Food lies on a row of these channels, which also carry its fat forward out of a grill's fire. They stand at 33.5 mm pitch and slope 5 degrees to the front, each welded into 90 degree notches in two upright bars, 251 mm before and behind its middle. The fat must drop into a trough whose back edge lies 297 mm ahead of the middle, measured along the slope; the firebox's back wall is over 350 mm behind it. In all, 25 kg of food may lie on a quarter of the 30 channels, so one carries up to 33 N. They sit over embers, get scraped and washed, and 4,500 are needed a year.

One fold makes both a gutter and a beam: a V with sides at 45 degrees, 24 mm wide, in 1.21 mm steel DC01EK.

- **Strength:** the V has a section modulus of about 70 mm³. With 33 N spread along it and 502 mm between the bars, the stress is 33 x 502 / 8 / 70 = 30 MPa. The same strip left flat would have about 8 mm³.
- **Gaps:** 9.6 mm remain between channels for heat and smoke, while most of the fat lands in a V.
- **Length:** 610 mm puts the front end about 8 mm past the trough's back edge. Both ends overhang the bars by 54 mm, so a grate section fits either way round.
- **Surface:** black enamel, fired after welding, covers the joints and wipes clean.

At 4,500 a year, one laser cut and one bend each keep the work short.

The model, in FreeCAD:

```python
"""Channel."""

from math import cos, radians, sin, tan
import FreeCAD as App
import Part
from FreeCAD import Vector

LIGHT = 1.21
CHANNEL_V = 11.5
CHANNEL_L = 610

half = CHANNEL_V
t = LIGHT
length = CHANNEL_L
slope = 45

rise = half * tan(radians(slope))

# half the sheet's thickness, across the leg and straight up at the fold
dx = t / 2 * sin(radians(slope))
dz = t / 2 * cos(radians(slope))
fold = t / 2 / cos(radians(slope))


def edges_at(shape, point):
    return [e for e in shape.Edges if e.CenterOfMass.isEqual(point, 1e-4)]


profile = Part.makePolygon([
    Vector(x, -length / 2, z)
    for x, z in [
        (-half - dx, rise - dz),
        (0, -fold),
        (half + dx, rise - dz),
        (half - dx, rise + dz),
        (0, fold),
        (-half + dx, rise + dz),
        (-half - dx, rise - dz),
    ]
])
result = Part.Face(profile).extrude(Vector(0, length, 0))

# inside of the bend, then the outside
result = result.makeFillet(t, edges_at(result, Vector(0, 0, fold)))
result = result.makeFillet(2 * t, edges_at(result, Vector(0, 0, -fold)))

Part.show(result)
```
